This is the battery and camera bay of a 4 kg survey drone's pod, 50 a year, used outdoors in dry weather. With y forward from the wing's leading edge and z up from the boom axes, it continues the rear shell at y = 58 (128 mm wide, z −94 to 42), takes that shell's 8 mm lip with the 3 mm plywood middle frame on its end (y = 66 to 69, with a window 60 mm wide at z = 8 to 29), and meets the nose cone at y = 332 (about 81 × 87 mm), which must come off again. It holds a plywood nose frame at y = 326 to 329, two 3 mm bearers at x = ±27 and a 40 × 1.5 mm window under a 34 mm lens at y = 101; a 66 × 88 mm battery and an 82 mm wide camera cage pass through a latched top hatch from y = 72 forward, and a skid of 3 mm wire, with a 20 mm crown at y = 162, z = −79 and sides 35° from upright, brings in 27 N a foot.

The bay is a double-curved shell with many local seats, and 50 a year don't repay a mould, so I sinter it in PA12 and paint the outside. The wall is 1 mm.

The top is open for the hatch. A 1.4 mm sill runs round under the hatch's edge and leaves an opening up to 100 mm wide, enough for both battery and cage. A slot at the front takes the hatch's tongue and a block at the rear takes the latch bolt.

The skid's load would tear a 1 mm belly, so its crown sits in a pocket with 2.5 mm walls, reaching sideways to the two bearers. Flat lands carry the bearers. A 2.5 mm drain on each side of the pocket lets water out, since the block dams the belly.

The window lies in a recess from below, on a 1.5 mm rim with a 35 mm hole for the lens. At the front an 8 mm lip enters the nose cone, with two posts for tapping screws.

The part in CadQuery (millimetres):

```python
"""Pod front. The battery and camera bay; its lip goes into the nose cone."""

import math
import cadquery as cq

BOOM_Z = 160  # boom axes above the soles of the skids
SIDES = (1, -1)  # right, left
BOND = 0.2
BORE_PLAY = 0.4
TAP_PILOT = 1.7
TAP_POST = 5.5
PLY, SLOT_PLAY = 3, 0.3
POD_TAIL, POD_NOSE, NOSE_DOME, POD_WALL = -236, 396, 24, 1.0
POD_ROWS = ((POD_TAIL, 20, -21, 19, 2.7, 2.7, -1), (-188, 39, -42, 24, 2.7, 2.5, -7), (-118, 57, -71, 35, 3, 2.4, -16),
            (-38, 63, -87, 42, 3, 2.4, -22), (58, 64, -94, 42, 2.7, 2.4, -26), (150, 63, -94, 41, 2.4, 2.4, -27),
            (222, 59, -91, 35, 2.3, 2.4, -28), (290, 50, -83, 24, 2.3, 2.3, -29), (338, 39, -73, 11, 2.2, 2.2, -29),
            (POD_NOSE, 26, -58, -3, 2.1, 2.1, -29))
POD_JOINT, POD_LAP, LEDGE_W, LEDGE_T = 58, 8, 5, 1.5
NOSE_JOINT, NOSE_SCREW_Y = 332, 336.5
FRONT_SKID = (162, -79, 35)  # y and z of the crown's axis, and the lean of the two sides from upright
SKID_D = 3
SKID_R = 8
SKID_CROWN = 20
POCKET_WALL = 2.5
NOSE_FRAME_Y = 326
MID_FRAME_Y = POD_JOINT + POD_LAP
HATCH_LINE = ((72, 4), (294, -6), (360, 60), (72, 60))  # y, z
HATCH_GAP = 0.3
SILL = 1.4
HATCH_TONGUE_Y = 317
HATCH_TONGUE = (16, 11, 1.6)
HATCH_TONGUE_DEPTH = 2.4
LATCH = (8, 26, 7)
LATCH_Y = 73.5
LATCH_Z = 35
BOLT_D = 3
BOLT_REACH = 4
HATCH_OPENING = ((74, 50), (150, 50), (222, 46), (288, 37))  # y, half width
DRAIN_D = 2.5
FRONT_DRAINS = (135, 169)
BEARER_X = 27
BEARER_FLOOR = -87.4
BEARER_LAND = (112, 168)
CAMERA_Y = 101
LENS_D = 34
WINDOW_D = 40
WINDOW_Z = -86


def upright(y, z0, z1, d):
    """A round bar on the centre line, from z0 up to z1."""
    return cq.Workplane("XY", origin=(0, y, z0)).circle(d / 2).extrude(z1 - z0)


def block(x0, x1, y0, y1, z0, z1):
    return cq.Workplane("XY", origin=(x0, y0, z0)).box(x1 - x0, y1 - y0, z1 - z0, centered=False)


def even(rows, count, weight):
    """Rows at even steps on curves that pass through the given ones and never overshoot them."""
    steps = [math.hypot(b[0] - a[0], weight * (b[1] - a[1])) for a, b in zip(rows, rows[1:])]
    rates = [[(v - u) / h for u, v in zip(a, b)] for a, b, h in zip(rows, rows[1:], steps)]
    slopes = [rates[0], *([2 * p * q / (p + q) if p * q > 0 else 0 for p, q in zip(a, b)] for a, b in zip(rates, rates[1:])), rates[-1]]
    out = []
    for i in range(count):
        s, k = i * sum(steps) / (count - 1), 0
        while k < len(steps) - 1 and s > steps[k]:
            s, k = s - steps[k], k + 1
        t, h = s / steps[k], steps[k]
        out.append([(1 + 2 * t) * (1 - t) ** 2 * a + t * (1 - t) ** 2 * h * p + t * t * (3 - 2 * t) * b + t * t * (t - 1) * h * q
                    for a, b, p, q in zip(rows[k], rows[k + 1], slopes[k], slopes[k + 1])])
    return out


def pod_edges(y, half, z0, z1, above, below, mid):
    """A section of the pod: two half superellipses that meet at the widest line."""
    edges = []
    for high, power in ((z1 - mid, above), (z0 - mid, below)):
        turns = [k * math.pi / 400 for k in range(401)]
        fine = [cq.Vector(half * math.copysign(abs(math.cos(t)) ** (2 / power), math.cos(t)), y, mid + high * (abs(math.sin(t)) ** (2 / power) if 0 < k < 400 else 0))
                for k, t in enumerate(turns)]
        run = [0]
        for a, b in zip(fine, fine[1:]):
            run.append(run[-1] + (b - a).Length)
        points = [fine[0]]
        for k in range(1, 12):
            s = run[-1] * k / 12
            i = sum(r <= s for r in run) - 1
            points.append(fine[i] + (fine[i + 1] - fine[i]) * ((s - run[i]) / (run[i + 1] - run[i])))
        points.append(fine[-1])
        ways = [cq.Vector(0, 0, way * high).normalized() * (run[-1] / 12) for way in SIDES]
        edges.append(cq.Edge.makeSpline(points, tangents=ways, parameters=list(range(13)), scale=False))
    return edges


def pod_rows(inset=0, count=36):
    """The pod's rows at even steps, closed by the nose dome, and moved in by inset."""
    _, half, z0, z1, above, below, mid = POD_ROWS[-1]
    dome = [(POD_NOSE - NOSE_DOME * (1 - math.sqrt(1 - f * f)), half * f, mid + (z0 - mid) * f, mid + (z1 - mid) * f, above, below, mid)
            for f in (0.9, 0.8, 0.65, 0.5, 0.35, 0.2)]
    out = even([*POD_ROWS[:-1], *dome], count, 2.5)
    moved = []
    for k, r in enumerate(out):
        a, b = out[max(k - 1, 0)], out[min(k + 1, count - 1)]
        wall = [inset * math.hypot(1, (b[i] - a[i]) / (b[0] - a[0])) for i in (1, 2, 3)]
        if r[1] - wall[0] > 4:
            moved.append((r[0], r[1] - wall[0], r[2] + wall[1], r[3] - wall[2], *r[4:]))
    return moved


def pod_row(y, inset=0):
    rows = pod_rows(inset)
    k = min(max(sum(r[0] <= y for r in rows), 1), len(rows) - 1)
    t = (y - rows[k - 1][0]) / (rows[k][0] - rows[k - 1][0])
    return [a + (b - a) * t for a, b in zip(rows[k - 1], rows[k])]


def pod_body(inset=0):
    wires = [cq.Wire.assembleEdges(pod_edges(*r)) for r in pod_rows(inset)]
    return cq.Workplane(obj=cq.Solid.makeLoft(wires))


def between(y0, y1):
    return block(-100, 100, y0, y1, -120, 80)


def hatch_zone(grow=0):
    zone = cq.Workplane("YZ", origin=(-90, 0, 0)).polyline(HATCH_LINE).close()
    if grow:
        zone = zone.offset2D(grow, "intersection")
    return zone.extrude(180)


def ledge(y0, y1):
    """A ring inside the skin that a frame is bonded to."""
    # the pod's section in arcs gives the ledge its opening
    upper, lower = pod_edges(*pod_row((y0 + y1) / 2, LEDGE_W + POD_WALL))
    points = [upper.positionAt(k / 12) for k in range(12)] + [lower.positionAt(1 - k / 12) for k in range(12)]
    points = [(p.x, p.z) for p in points]
    opening = cq.Workplane("XZ", origin=(0, y1 + 1, 0)).moveTo(*points[0])
    for k in range(0, 24, 2):
        opening = opening.threePointArc(points[k + 1], points[(k + 2) % 24])
    return between(y0, y1).cut(opening.close().extrude(y1 - y0 + 2))


def skin_slope(y, column):
    return (pod_row(y + 1)[column] - pod_row(y - 1)[column]) / 2


def nose_screw_seats():
    """On the widest line, square to the skin."""
    _, half, *_, mid = pod_row(NOSE_SCREW_Y)
    slope = skin_slope(NOSE_SCREW_Y, 1)
    return [cq.Workplane(cq.Plane((side * half, NOSE_SCREW_Y, mid), (0, 0, 1), (side, -slope, 0))).workplane(offset=0.4)
            for side in SIDES]


def hatch_nose():
    """The hatch's front edge on the centre line, with y along the skin."""
    return cq.Plane((0, HATCH_TONGUE_Y, pod_row(HATCH_TONGUE_Y)[3]), (1, 0, 0), (0, -skin_slope(HATCH_TONGUE_Y, 3), 1))


def hatch_tongue(play=0):
    """With play it is the slot, which is deeper below, so that the hatch can swing."""
    width, length, thick = HATCH_TONGUE
    return (
        cq.Workplane(hatch_nose())
        .workplane(offset=play - HATCH_TONGUE_DEPTH)
        .rect(width + 2 * play, length + 2 * play)
        .extrude(-thick - 5 * play)
    )


def pocket_block(skid, half):
    """What stays solid in the belly round a skid's pocket."""
    y, z, _ = skid
    reach = SKID_D / 2 + SLOT_PLAY + POCKET_WALL
    return block(-half, half, y - reach, y + reach, -BOOM_Z, z + SKID_D / 2 + POCKET_WALL)


def skid_pocket(skid):
    """The crown bears on its roof, and its sloping ends lead the skid in and centre it; it is filled with epoxy while the four feet are held in one plane."""
    y, z, splay = skid
    sole = SKID_D / 2 - BOOM_Z
    crown_x = SKID_CROWN / 2
    foot_x = crown_x + (z - sole) * math.tan(math.radians(splay))
    corners = [(foot_x, sole), (crown_x, z), (-crown_x, z), (-foot_x, sole)]
    reach = SKID_D / 2 + SLOT_PLAY
    return (
        cq.Workplane("XZ", origin=(0, y + reach, 0))
        .polyline([(px, pz - SLOT_PLAY) for px, pz in corners])
        .close()
        .offset2D(reach, "intersection")
        .extrude(2 * reach)
        .edges("|Y and >Z")
        .fillet(SKID_R + SKID_D / 2)
        .faces("|Y")
        .edges("not <Z")
        .fillet(SKID_D / 2)
    )


def hatch_opening():
    points = [(w, y) for y, w in HATCH_OPENING] + [(-w, y) for y, w in HATCH_OPENING[::-1]]
    plan = cq.Sketch().polygon([*points, points[0]]).vertices().fillet(10)
    return cq.Workplane("XY", origin=(0, 0, HATCH_LINE[1][1] - 6)).placeSketch(plan).extrude(19)


room = (
    pod_body(POD_WALL)
    .intersect(between(POD_JOINT - 1, NOSE_FRAME_Y + PLY + 1))
    .union(pod_body(2 * POD_WALL + BOND).intersect(between(NOSE_FRAME_Y + PLY + 0.5, NOSE_JOINT + POD_LAP + 1)))
    .cut(hatch_zone(SILL))
    .cut(ledge(NOSE_FRAME_Y + PLY, NOSE_FRAME_Y + PLY + LEDGE_T))
    .cut(upright(CAMERA_Y, -110, WINDOW_Z, WINDOW_D + 5))
)
for side in SIDES:  # flat lands for the bearers
    room = room.cut(block(side * BEARER_X - PLY / 2 - SLOT_PLAY, side * BEARER_X + PLY / 2 + SLOT_PLAY, *BEARER_LAND, -BOOM_Z, BEARER_FLOOR))
room = room.cut(pocket_block(FRONT_SKID, BEARER_X - PLY / 2 - BOND))  # its ends are bonded to the bearers
room = room.cut(block(-LATCH[0] / 2 - 2, LATCH[0] / 2 + 2, MID_FRAME_Y + PLY + BOND, LATCH_Y, LATCH_Z - 5, 60))  # the latch's strike
for seat in nose_screw_seats():
    room = room.cut(seat.circle(TAP_POST / 2).extrude(-8))

pod = (
    pod_body()
    .intersect(between(POD_JOINT, NOSE_JOINT))
    .union(pod_body(POD_WALL + BOND).intersect(between(NOSE_JOINT - 1, NOSE_JOINT + POD_LAP)))
    .cut(room)
    .cut(hatch_zone())
    .cut(skid_pocket(FRONT_SKID))
    .cut(hatch_opening())
    .cut(hatch_tongue(HATCH_GAP))
    .cut(cq.Workplane("XZ", origin=(0, LATCH_Y, LATCH_Z)).circle((BOLT_D + BORE_PLAY) / 2).extrude(2 * BOLT_REACH))
    .cut(block(-30, 30, HATCH_LINE[0][0] - 4, HATCH_LINE[0][0] + 1, 9, 26).edges("|Z").fillet(1))
    .cut(upright(CAMERA_Y, -110, WINDOW_Z - 1.5, WINDOW_D + 2))
    .cut(upright(CAMERA_Y, -110, WINDOW_Z + 1, LENS_D + 1))
)
for y in FRONT_DRAINS:
    pod = pod.cut(upright(y, -100, -80, DRAIN_D))
for seat in nose_screw_seats():
    pod = pod.cut(seat.circle(TAP_PILOT / 2).extrude(-9))

result = pod
```
